The rectangular timber base of a sideboard needs stiffening in its four corners, so that it doesn't rack when the full cabinet is dragged with some 250 N at a corner foot. In each corner a 44 mm thick rail and a 25 mm thick rail run at right angles, both 50 mm high. Measured from the point where their inner faces would meet, a leg fills the corner for 17 mm along each. The cabinet floor lies on top of the rails, so nothing may stand above them, and the piece is out of sight. With four to a cabinet, the shop makes 1,200 a year.

A diagonal block of beech does this with two saw cuts. Its long face is 160 mm, its short face 116 mm, and it is 22 mm thick with both ends at 45 degrees, so the ends lie flat on the rails for glue. The short face then lies 58 mm from the corner point. The leg reaches 24 mm along that diagonal, so it is well clear.

At 40 mm high, the brace fits within the 50 mm rails. One 4 by 40 mm screw at each end is countersunk in the long face, 17 mm from its tip. It passes 17 mm of brace and runs 23 mm into the rail at 45 degrees. That is 16 mm deep, safe in the 25 mm rail. The block is symmetrical, so one piece fits all four corners.

The part in CadQuery (millimetres):

```python
"""Brace. The origin is the middle of its long face; the point where the rails' inner faces would meet is at y = -80."""

import cadquery as cq

BRACE = (160, 22, 40)
BLOCK_SCREW = (4, 40)
CLEARANCE = {3.5: 4, 4: 4.5}
BRACE_SCREW_IN = 17

SCREW_X = BRACE[0] / 2 - BRACE_SCREW_IN

brace = (
    cq.Workplane("XY")
    .polyline([
        (-BRACE[0] / 2, 0),
        (BRACE[0] / 2, 0),
        (BRACE[0] / 2 - BRACE[1], -BRACE[1]),
        (-BRACE[0] / 2 + BRACE[1], -BRACE[1]),
    ])
    .close()
    .extrude(BRACE[2] / 2, both=True)
    .copyWorkplane(cq.Workplane("ZX"))
    .pushPoints([(0, -SCREW_X), (0, SCREW_X)])
    .cskHole(CLEARANCE[BLOCK_SCREW[0]], 2 * BLOCK_SCREW[0], 90, depth=BLOCK_SCREW[1])
)

result = brace
```
